Design the right leg of a slab lifter's A-frame. It hangs from the head and carries the tilt hinge at its foot. Datum: the hinge axis, 236 mm right of the frame's centre.

- Hinge housing: 40 mm outside, 28 mm long, centred on the leg's thickness.
- Crossbeam: swings on the hinge from below the leg to behind it; its nearest face stays 35 mm from the axis.
- Head: 50 mm square, centred 705 mm above the hinge; there the leg's middle is 86 mm from the frame's centre.
- Air tank's end plate: lies flat on the outer face up to 97 mm above the hinge. It has 11 mm bolt holes 67 forward/54 up and 10 back/80 up, and 10 mm pin holes 67 forward/80 up and 10 back/54 up.
- A brace between the legs meets the inner face 125 mm up, 15 mm forward.
- Loads if the slab jams: 13 kN down at the hinge, and up to 0.85 kN m of fore-and-aft bending at the head.
- Yearly need: 150.

The tank's plate needs a flat, vertical face up to 97 mm, yet the head sits 150 mm further inboard. One bend solves both: the plate stays upright to a knee 103 mm above the hinge, then leans inboard by 14°. Laser-cut 8 mm S355 with a single fold needs no joint in the load path.

Below the knee the leg is 117 mm wide, enough for the tank's four holes. Above it the front edge tapers to 64 mm at the head. There 0.85 kN m gives 156 N/mm² on 8 × 64² / 6, and the pull adds 25, in all about half the yield of S355.

The foot is a 32 mm radius round the hinge housing, and the rear edge runs up from it, so both clear the crossbeam by 3 mm. The opening is 40.8 mm, so the housing drops in for welding. Some 11.6 mm remains each side, and 13,000 / (2 × 11.6 × 8) gives 70 N/mm².

The part in build123d (millimetres):

```python
"""Right leg, about the hinge axis: x runs to the rear, y up, and z outboard from the inner face of the foot.
LEG_KNEE and the heights of the holes count from 150 mm below the hinge."""

import math
from build123d import *

CLEAR = {3: 3.4, 4: 4.5, 5: 5.5, 6: 6.6, 8: 9, 10: 11}
WELD_GAP = 0.8  # for the stock's scatter; in the welding jig a piece lies against one side of its opening
HINGE_Z = 150
BOSS_D = 40
LEG_T = 8
LEG_LEAN = 14
LEG_KNEE = 253
LEG_L = 642
LEG_BEND_R = 20
LEG_R, LEG_FRONT, LEG_HEEL, LEG_TOP_R = 32, 85, 35, 5
LEG_BOLTS, LEG_PINS, LEG_PIN_D = [(-67, 204), (10, 230)], [(-67, 230), (10, 204)], 10  # the spring pins leave the air tank no play on the legs
LEAN = math.radians(LEG_LEAN)
KNEE_RUN = (LEG_BEND_R + LEG_T / 2) * math.tan(LEAN / 2)
BOX_Y = -25
BOX_ALONG = 250
BOX_BOLT_X = 20
BOX_BOLTS = (-80, 0, 80)


def tangent(point, centre, radius, side):
    """Where a line from the point touches the circle."""
    dx, dy = point[0] - centre[0], point[1] - centre[1]
    angle = math.atan2(dy, dx) + side * math.acos(radius / math.hypot(dx, dy))
    return centre[0] + radius * math.cos(angle), centre[1] + radius * math.sin(angle)


def leg_foot():
    """A leg below its knee, about the hinge."""
    knee, heel = LEG_KNEE - HINGE_Z - KNEE_RUN, (-LEG_FRONT, LEG_HEEL)
    with BuildSketch() as foot:
        Polygon((LEG_R, 0), (LEG_R, knee), (-LEG_FRONT, knee), heel, tangent(heel, (0, 0), LEG_R, 1), align=None)
        Circle(LEG_R)
        with Locations((0, WELD_GAP / 2)):
            Circle((BOSS_D + WELD_GAP) / 2, mode=Mode.SUBTRACT)
        with Locations(*[(y, z - HINGE_Z) for y, z in LEG_BOLTS]):
            Circle(CLEAR[10] / 2, mode=Mode.SUBTRACT)
        with Locations(*[(y, z - HINGE_Z) for y, z in LEG_PINS]):
            Circle(LEG_PIN_D / 2, mode=Mode.SUBTRACT)
    return foot.sketch


def leg_blade(with_box):
    """A leg above its knee, from the end of the bend."""
    length = LEG_L - KNEE_RUN
    with BuildSketch() as blade:
        Polygon((LEG_R, 0), (LEG_R, length), (-LEG_R, length), (-LEG_FRONT, LEG_HEEL), (-LEG_FRONT, 0), align=None)
        fillet(blade.vertices().group_by(Axis.Y)[-1], LEG_TOP_R)
        if with_box:
            with Locations(*[(BOX_Y - BOX_BOLT_X, BOX_ALONG - KNEE_RUN + y) for y in BOX_BOLTS]):
                Circle(CLEAR[6] / 2, mode=Mode.SUBTRACT)
    return blade.sketch


way = -1
with_box = False

knee = Axis((0, LEG_KNEE - HINGE_Z - KNEE_RUN, LEG_T / 2 + way * (LEG_BEND_R + LEG_T / 2)), (way, 0, 0))
with BuildPart() as part:
    extrude(leg_foot(), LEG_T)
    revolve(part.faces().sort_by(Axis.Y)[-1], knee, LEG_LEAN)
    extrude((Pos(0, knee.position.Y) * leg_blade(with_box)).rotate(knee, LEG_LEAN), LEG_T)

result = part.part
```
